Two of these hold a fall-arrest anchor on an I-beam. Each slides on a bar across the flange and reaches round the flange's edge. Datum: the bar's axis, above the flange edge; "in" is toward the beam, "down" toward the flange.

- Bar: 25.4 mm round, with a flat 11.2 mm down. It may turn 8° at most.
- Flange room in the metal: 17 to 56 mm down, from 2.5 mm out, for a plastic lining held by M5 screws at the pivot and at 17 in, 63 down.
- With 17 mm of side play, 11 mm of jaw must stay under the flange.
- A 22 mm wide pawl turns on a 7.85 mm journal, 11.5 out and 19 down. Its nose meets the bar up to 37 out. Its thumb tab ends 18 out, 57.5 down, swings 8.5 mm in, must stop there and needs shielding.
- Nothing beyond 31 in.
- Loads: 14.1 kN on the jaw's tip without breaking; 8 kN outward from the flange's edge, held at the pivot.
- Outdoors; 20,000 a year.

A jaw 29 mm long keeps 12 mm under the flange at the worst play. Its root sets the material: 14.1 kN × 29 mm over about 450 mm³ is roughly 910 MPa, so I use 42CrMo4 hardened to at least 1,000 MPa yield, then zinc plated. Hydrogen from the plating can crack steel this hard, so the hooks are baked within four hours of it, at 190 to 220 °C for at least 8 hours.

At 20,000 a year, investment casting gives sleeve, cheeks and jaw in one piece, with no welds to harden. The 26 mm bore stays as cast. A shoe in it runs 0.3 mm under the bar's flat and limits the twist to about 6°.

Two 4 mm cheeks stand 23 mm apart, which gives the pawl 1 mm of side play. Their tapered backs stand 5 to 11 mm proud of the tab and shield it. A 2.5 mm web lines the throat, stiffens the jaw, and thickens toward the bottom bridge, where it stops the tab. The throat opens by 0.6° a side as draft. A bevel on the upper front edge helps the hook ride onto the flange. Only the 8 mm pivot and the 5.5 mm screw hole are drilled.

CAD program (CadQuery, mm):

```python
"""Hook."""

from math import radians, tan
import cadquery as cq

BAR_D = 25.4
BAR_R = BAR_D / 2
FLAT_DEPTH = 1.5  # a flat under the bar, so that it can't turn its notches away from the pawls
FLAT_Z = FLAT_DEPTH - BAR_R
THROAT_TOP, THROAT_H, THROAT_R = -19.5, 34, 1  # takes rolled flanges to 32 thick
LINER, DRAFT = 2.5, 0.6  # the pad's wall in the throat
HOOK_W, CHEEK = 31, 4
BORE = 26  # as cast, slides on the bar
SHOE_PLAY, SHOE_FRONT, SHOE_LEAD = 0.3, 21, 60  # a flat shoe in the bore runs under the bar's flat, with a lead-in at each end
HOOK_GAP = HOOK_W - 2 * CHEEK
HOOK_BACK, HOOK_FRONT, HOOK_BOTTOM = -37, 29, -72
HOOK_TAPER_Z, HOOK_HEEL, HOOK_CHIN = -15, -18, 6
HEEL_R, RIM_R = 6, 0.8
SEAT_W = 6  # a rib under the bore backs the pad's liner
POCKET_R, CORE_R = 0.6, 1.5  # inside corners of the casting
WEB, WEB_R, FLOOR_FRONT = 2.5, 2, 25.5  # the wall round the throat
WEB_BACK = -LINER - WEB
FLOOR_UNDER = THROAT_TOP - THROAT_H - LINER - WEB
BRIDGE_BACK, BRIDGE_TOP = -16, -65
TAB_STOP, TAB_STOP_TOP = (-8, -60), -46  # the web thickens toward the bridge and stops the tab
BRIDGE_FOOT = -6  # the bridge's front, under the jaw
PIVOT, LOWER_SCREW = (-11.5, -19), (17, -63)
PIVOT_HOLE, SCREW_HOLE = 8, 5.5  # reamed for the sleeve, and clearance for M5


def corners(body, *points):
    """The body's edges whose middles are nearest to the points."""
    return body.newObject([body.edges(cq.selectors.NearestToPointSelector(p)).val() for p in points])


def prism(width, *points):
    """A side outline, extruded to a width centred on the bar."""
    return cq.Workplane("YZ", origin=(-width / 2, 0, 0)).polyline(points).close().extrude(width)


def throat(wall, front):
    """The throat from the side, grown by a wall; it opens by the draft."""
    flare = (front + wall) * tan(radians(DRAFT))
    top, bottom = THROAT_TOP + wall, THROAT_TOP - THROAT_H - wall
    shape = prism(2 * HOOK_W, (-wall, top), (-wall, bottom), (front, bottom - flare), (front, top + flare))
    return shape.edges("|X and <Y").fillet(THROAT_R + wall)


drilled = True

side = prism(
    2 * HOOK_W,
    (HOOK_BACK, HOOK_W),
    (HOOK_BACK, HOOK_TAPER_Z),
    (HOOK_HEEL, HOOK_BOTTOM),
    (HOOK_FRONT, HOOK_BOTTOM),
    (HOOK_FRONT, HOOK_W),
)
side = corners(
    side, (0, HOOK_BACK, HOOK_TAPER_Z), (0, HOOK_HEEL, HOOK_BOTTOM), (0, HOOK_FRONT, HOOK_BOTTOM)
).fillet(HEEL_R)
side = side.cut(throat(LINER, HOOK_FRONT))
# the chin is bevelled to ride onto the flange
chin = (
    cq.Workplane("YZ", origin=(-HOOK_W, HOOK_FRONT, THROAT_TOP + LINER))
    .polygon(4, 2 * HOOK_CHIN)
    .extrude(2 * HOOK_W)
)
side = side.cut(chin)

hook = (
    cq.Workplane("XZ", origin=(0, HOOK_FRONT - HOOK_BACK, 0))
    .moveTo(-HOOK_W / 2, 0)
    .threePointArc((0, HOOK_W / 2), (HOOK_W / 2, 0))
    .lineTo(HOOK_W / 2, HOOK_BOTTOM - HOOK_W)
    .lineTo(-HOOK_W / 2, HOOK_BOTTOM - HOOK_W)
    .close()
    .extrude(2 * (HOOK_FRONT - HOOK_BACK))
    .intersect(side)
)
hook = (
    hook.edges("not |X")
    .filter(lambda e: e.Center().z < -1 or e.BoundingBox().ylen < 1)
    .fillet(RIM_R)
)

# the pawl's pocket and the one under the jaw leave the web and the bridge
back, front, below = 2 * HOOK_BACK, 2 * HOOK_FRONT, HOOK_BOTTOM - WEB
pawl_pocket = prism(
    HOOK_GAP,
    (WEB_BACK, 0),
    (back, 0),
    (back, below),
    (BRIDGE_BACK, below),
    (BRIDGE_BACK, BRIDGE_TOP),
    TAB_STOP,
    (WEB_BACK, TAB_STOP_TOP),
)
pawl_pocket = corners(
    pawl_pocket, (0, *TAB_STOP), (0, WEB_BACK, TAB_STOP_TOP), (0, BRIDGE_BACK, BRIDGE_TOP)
).fillet(WEB_R)
jaw_pocket = prism(
    HOOK_GAP,
    (0, FLOOR_UNDER),
    (BRIDGE_FOOT, below),
    (front, below),
    (front, THROAT_TOP),
    (FLOOR_FRONT, THROAT_TOP),
    (FLOOR_FRONT, FLOOR_UNDER),
)
jaw_pocket = corners(jaw_pocket, (0, 0, FLOOR_UNDER)).fillet(WEB_R)
for pocket in (pawl_pocket, jaw_pocket):
    hook = hook.cut(pocket.faces("|X").edges().fillet(POCKET_R))

# cored out on both sides of the rib under the bore
under = (
    cq.Workplane("XZ")
    .center(0, -HOOK_W / 2)
    .rect(HOOK_GAP, HOOK_W)
    .extrude(-HOOK_FRONT)
    .cut(cq.Workplane("XZ").circle(HOOK_W / 2).extrude(-HOOK_FRONT))
    .cut(cq.Workplane("XZ").rect(SEAT_W, 4 * HOOK_W).extrude(-HOOK_FRONT))
    .edges("|Y and >Z")
    .fillet(CORE_R)
)
under = corners(
    under,
    (-SEAT_W / 2, HOOK_FRONT / 2, -HOOK_W / 2),
    (SEAT_W / 2, HOOK_FRONT / 2, -HOOK_W / 2),
).fillet(POCKET_R)
hook = hook.cut(under)

# the bore, less its shoe
rise = BORE / 2 + FLAT_Z - SHOE_PLAY
lead = rise / tan(radians(SHOE_LEAD))
shoe = prism(
    2 * BORE,
    (WEB_BACK - lead, -BORE / 2 - rise),
    (SHOE_FRONT + lead, -BORE / 2 - rise),
    (SHOE_FRONT - lead, -BORE / 2 + rise),
    (WEB_BACK + lead, -BORE / 2 + rise),
)
bore = cq.Workplane("XZ", origin=(0, -HOOK_BACK, 0)).circle(BORE / 2).extrude(-4 * HOOK_BACK)
bore = bore.translate((0, -HOOK_BACK, 0)).cut(shoe)
hook = hook.cut(bore)

if drilled:
    cheek = cq.Workplane("YZ", origin=(HOOK_W / 2, 0, 0))
    hook = hook.copyWorkplane(cheek).pushPoints([PIVOT]).hole(PIVOT_HOLE)
    hook = hook.copyWorkplane(cheek).pushPoints([LOWER_SCREW]).hole(SCREW_HOLE)

result = hook
```
